Where the fingers hold a gift pen, a short black piece joins the unscrewing nose to the barrel. Datum: its front face.

- Nose: butts on the front face, 9.8 mm across. Its M8.5 x 0.5 male thread lies 1.6 to 8 mm inside.
- Refill: 6.0 mm across, passes right through.
- Two rings and a spacer: bore 9.1 mm, outside 10.2 mm, fill 21.2 to 27.4 mm and must be held between this piece and the barrel.
- Barrel: bore 9.1 mm, outside 10.2 mm, starts at 27.4 mm; the joint is permanent.
- Load: 10 N across the point, which stands 22.5 mm in front of the datum.
- The pen's weight is limited, so spare metal should go.
- 2,000,000 a year.

Aluminium 6063-T6 tube of 10.2 mm with a 1.5 mm wall matches the outside and already has a 7.2 mm bore for the refill. Thread, shoulder and spigot are turned in one chucking, so they run true; the piece is then polished and black anodised.

The spigot is 9.0 mm across and 15 mm long. It carries the rings and still reaches 8.8 mm into the barrel for a bonded joint. Its wall is 0.9 mm, and at the barrel's mouth 10 N x 49.9 mm on its 42 mm³ section modulus gives only 12 MPa.

The thread runs 10 mm deep in an 8.0 mm hole. That hole goes on to 18 mm, which gives the tap room and saves weight. It stops short of the spigot, where it would leave only 0.5 mm of wall. Over the thread 0.85 mm remains.

CAD program (OpenSCAD, mm):

```openscad
// Grip.

$fn = 96;

eps = 0.01;

EDGE = 0.1;  // broken edges
LEAD_L = 0.5;  // lead-in of a seat
LEAD_H = 0.15;
BODY_D = 10.2;
BARREL_WALL = 0.55;
BARREL_BORE = BODY_D - 2 * BARREL_WALL;
GRIP_AT = 22.5;
RING_AT = 43.7;
SPIGOT_L = 15;  // the grip's, through the rings and bonded into the barrel
SPIGOT_D = BARREL_BORE - 0.1;
GRIP_L = RING_AT - GRIP_AT;
GRIP_BORE = 7.2;  // tube with a 1.5 wall, which leaves 0.9 in the spigot
THREAD_D = 8.5;  // M8.5 x 0.5 shares the wall between the grip and the nose's stub
THREAD_PITCH = 0.5;
TAPPED_L = 10;
CORE_D = THREAD_D - THREAD_PITCH;  // the tap's hole, drilled on to lighten the grip
CORE_L = 18;
DRILL_POINT = 0.5 / tan(118 / 2);  // length of a drill's point, in diameters

module spigot() {
    rotate_extrude()
        polygon([
            [0, 0],
            [SPIGOT_D / 2, 0],
            [SPIGOT_D / 2, GRIP_L + SPIGOT_L - LEAD_L],
            [SPIGOT_D / 2 - LEAD_H, GRIP_L + SPIGOT_L],
            [0, GRIP_L + SPIGOT_L]
        ]);
}

module drill() {
    rotate_extrude()
        polygon([
            [0, -eps],
            [CORE_D / 2, -eps],
            [CORE_D / 2, CORE_L],
            [0, CORE_L + CORE_D * DRILL_POINT]
        ]);
}

module body() {
    rotate_extrude()
        polygon([
            [0, 0],
            [BODY_D / 2 - EDGE, 0],
            [BODY_D / 2, EDGE],
            [BODY_D / 2, GRIP_L - EDGE],
            [BODY_D / 2 - EDGE, GRIP_L],
            [0, GRIP_L]
        ]);
}

module grip() {
    difference() {
        union() {
            body();
            spigot();
        }
        translate([0, 0, -eps])
            cylinder(d = GRIP_BORE, h = GRIP_L + SPIGOT_L + 2 * eps);
        drill();
        translate([0, 0, -eps])
            cylinder(d = THREAD_D, h = TAPPED_L + eps);
        // broken edge at the thread's mouth
        translate([0, 0, -eps])
            cylinder(r1 = THREAD_D / 2 + EDGE + eps, r2 = THREAD_D / 2 - eps, h = EDGE + 2 * eps);
    }
}

grip();
```
